In a robotic mower the cutter's motor sits in a round cup that moves 30 mm up and down to set the cutting height. This part guides the cup, keeps it from turning and holds down the seal around it. Heights are in mm above the lawn, radii from the cutter's axis. The cup is 70 across at its foot, which lies 108 below its top, widens upward by 0.52 degrees a side, and its top travels from 150 to 180. A key at its top, 10 wide and 14 high, reaches radius 41.8; opposite, a 4 mm cable comes out and travels along. Four seats, cored for 3.5 thread-forming screws, lie at 111.2, 43 each way from the axis, and a 1.5 thick rubber collar rests on a ring at 110, radius 49 to 52.7. A cap with a 78.2 bore closes the top at 186, reaching 4 down. An obstacle may push the cutter sideways with 70 N at height 17. Yearly number: 40,000.

Side load governs. At the lowest setting only 39 mm of the cup is guided, so 70 N at height 17 becomes 70 × 94 / 39 = 170 N at the cup's top edge. A tube of glass-filled PP, 3.5 mm thick at its foot and 2.2 at its top, takes this with four gussets down to the flange.

The bore has the cup's own taper. That gives the mould its draft and keeps the gap to 0.25 mm a side at the lowest setting, growing to about 0.5 at the highest.

The keyway starts at height 136, exactly under the key at the lowest setting, so its floor is also the bottom stop. The cable has a slot opposite. Both slots run out at the top, so cup and cable drop in together. This splits the tube's upper part in two, and the cap ties it together again.

The 3 mm flange lies 1.2 mm above the ring and squeezes the rubber collar by 20%.

The part in CadQuery (millimetres):

```python
"""Cutter guide. Guides the motor cup and clamps the seal's rubber collar onto its ring. z is the height above the lawn."""

import math
import cadquery as cq

CUT_HEIGHT = 35
CUT_TRAVEL = 15
ROOT_FILLET = 0.8
CHIMNEY_R = 49
GUIDE_Z = 111.2
GUIDE_TOP = 186
GUIDE_SCREW = 43
CUP_R = 35
CUP_FLOOR = 22
CUP_TOP = 130


def tan(degrees):
    return math.tan(math.radians(degrees))


def across(profile, x0=-300, x1=300):
    """A side view of (y, z), extruded across the mower."""
    return cq.Workplane("YZ", origin=(x0, 0, 0)).polyline(profile).close().extrude(x1 - x0)


def guide_bore(z):
    return CUP_R + 0.25 + (z - (CUT_HEIGHT - CUT_TRAVEL) - CUP_FLOOR) * tan(0.52)


def at_gusset_root(edge):
    """Whether an edge lies where a gusset meets the tube or the flange."""
    c = edge.Center()
    r = math.hypot(c.x, c.y)
    off_middle = abs(abs(c.y) * math.cos(math.radians(30)) - abs(c.x) * math.sin(math.radians(30)))
    return r > 38 and off_middle < 2 and c.z > GUIDE_Z + 2.9 and (r < 42 or c.z < GUIDE_Z + 4)


bore, stop = guide_bore, CUT_HEIGHT - CUT_TRAVEL + CUP_TOP - 14

guide = (
    cq.Workplane("XZ")
    .polyline([
        (bore(GUIDE_Z), GUIDE_Z),
        (CHIMNEY_R + 5, GUIDE_Z),
        (CHIMNEY_R + 5, GUIDE_Z + 3),
        (bore(GUIDE_Z) + 3.5, GUIDE_Z + 3),
        (bore(GUIDE_TOP) + 2.2, GUIDE_TOP),
        (bore(GUIDE_TOP) + 0.6, GUIDE_TOP),
        (bore(GUIDE_TOP - 1), GUIDE_TOP - 1),
    ])
    .close()
    .revolve(360, (0, 0, 0), (0, 1, 0))
    .edges(cq.selectors.RadiusNthSelector(-2))
    .fillet(1.6)
)

# screw tabs
tabs = (
    cq.Workplane("XY", origin=(0, 0, GUIDE_Z))
    .polarArray(GUIDE_SCREW * math.sqrt(2) - 4, 45, 360, 4)
    .rect(20, 12)
    .extrude(3)
    .edges("|Z")
    .fillet(5.5)
)
guide = guide.union(tabs)

# gussets, thick at the root
gusset = across([(bore(GUIDE_Z) + 1.5, GUIDE_Z + 2), (CHIMNEY_R + 4, GUIDE_Z + 2), (bore(GUIDE_Z) + 1.5, GUIDE_Z + 50)], -2, 2).intersect(
    cq.Workplane("XY", origin=(0, 45, GUIDE_Z)).rect(2.6, 30).extrude(52, taper=0.6)
)
for a in (60, 120, 240, 300):
    guide = guide.union(gusset.rotate((0, 0, 0), (0, 0, 1), a))
guide = guide.edges().filter(at_gusset_root).fillet(ROOT_FILLET)

# screw holes
guide = guide.cut(
    cq.Workplane("XY", origin=(0, 0, GUIDE_Z - 1))
    .rarray(2 * GUIDE_SCREW, 2 * GUIDE_SCREW, 2, 2)
    .circle(3.9 / 2)
    .extrude(5)
)

# slots in the tube
guide = guide.cut(across([(-5.15, stop), (5.15, stop), (5.6, GUIDE_TOP + 1), (-5.6, GUIDE_TOP + 1)], 30, 45))
guide = guide.cut(across([(-4.5, GUIDE_Z + 5), (4.5, GUIDE_Z + 5), (5.2, GUIDE_TOP + 1), (-5.2, GUIDE_TOP + 1)], -45, -30))

result = guide
```
